An air-operated disc brake parks a swinging arm. Its piston must press a friction lining on the disc without the disc's drag bending the piston rod. Design the piece between rod and lining.

Heights are from the disc's face, with the brake off:
- Lining: 27.4 mm across, 4 thick, bonded to this piece; it stands 1 mm off the disc.
- Guide: a 28 mm bore in the aluminium caliper, from 3 to 25.
- Piston rod: 16 mm across, end face at 17, with an M10 thread 14 deep.
- Push up to 2.2 kN at 7 bar; sideways drag up to 0.65 kN.
- The spring in the cylinder pulls the piece back.
- Dry indoor air with some lining dust.
- 80 a year, two in each machine.

Drag has to go into the caliper's bore and the push into the rod's end face, so the piece is a short piston with a stud. It is turned in one chucking from C45 bar and zinc plated.

The body is 27.9 across, which leaves 0.1 mm of play in the 28 bore. It fills the 12 mm between lining and rod. With a 0.5 mm chamfer at each rim, the drag then bears on 27.9 × 11 mm: 650 / 307 = 2.12 MPa on average. But it pulls at the disc's face, 10 mm below the body's middle with the brake on. If the bore alone keeps the piece upright, the body's edge presses with 2.12 × (1 + 6 × 10 / 11) = 13.7 MPa, which is still light for steel in aluminium that slides only 1 mm.

The shoulder butts against the rod, so the 2.2 kN never passes through the thread; the M10 stud only takes the return spring. The stud is 12 long and stops 2 short of the hole's floor. A 7.8 mm neck, 3 long, behind the thread lets the shoulder seat fully. The lower face is left flat for the bonded lining.

The body's upper rim has a 0.5 mm chamfer, like the lower rim. Left sharp, it would scrape the aluminium bore as the spring pulls the piece back. The chamfer leaves a face 26.9 across, so the rod's 16 mm end still seats fully.

CAD program (FreeCAD, mm):

```python
"""Arm shoe."""

import FreeCAD as App
import Part
from FreeCAD import Vector

LINING_T = 4
LINING_GAP = 1
CALIPER_GAP = 3
CALIPER_T = 22
ROD_OUT = 8
CALIPER_TOP = CALIPER_GAP + CALIPER_T

lining = 28
stud = 10

start = LINING_GAP + LINING_T
shoulder = CALIPER_TOP - ROD_OUT
neck_end = shoulder + 3
stud_end = shoulder + 12
body_r = (lining - 0.1) / 2
neck_r = (stud - 2.2) / 2
stud_r = stud / 2
chamfer = 0.5
stud_chamfer = 1

# The half section, to be revolved about Z: (radius, z) corners
section = [
    (0, start),
    (body_r - chamfer, start),
    (body_r, start + chamfer),
    (body_r, shoulder - chamfer),  # the body's upper rim
    (body_r - chamfer, shoulder),
    (neck_r, shoulder),
    (neck_r, neck_end),
    (stud_r, neck_end),
    (stud_r, stud_end - stud_chamfer),
    (stud_r - stud_chamfer, stud_end),
    (0, stud_end),
]
points = [Vector(r, 0, z) for r, z in section]
face = Part.Face(Part.makePolygon(points + points[:1]))

result = face.revolve(Vector(0, 0, 0), Vector(0, 0, 1), 360)
Part.show(result)
```
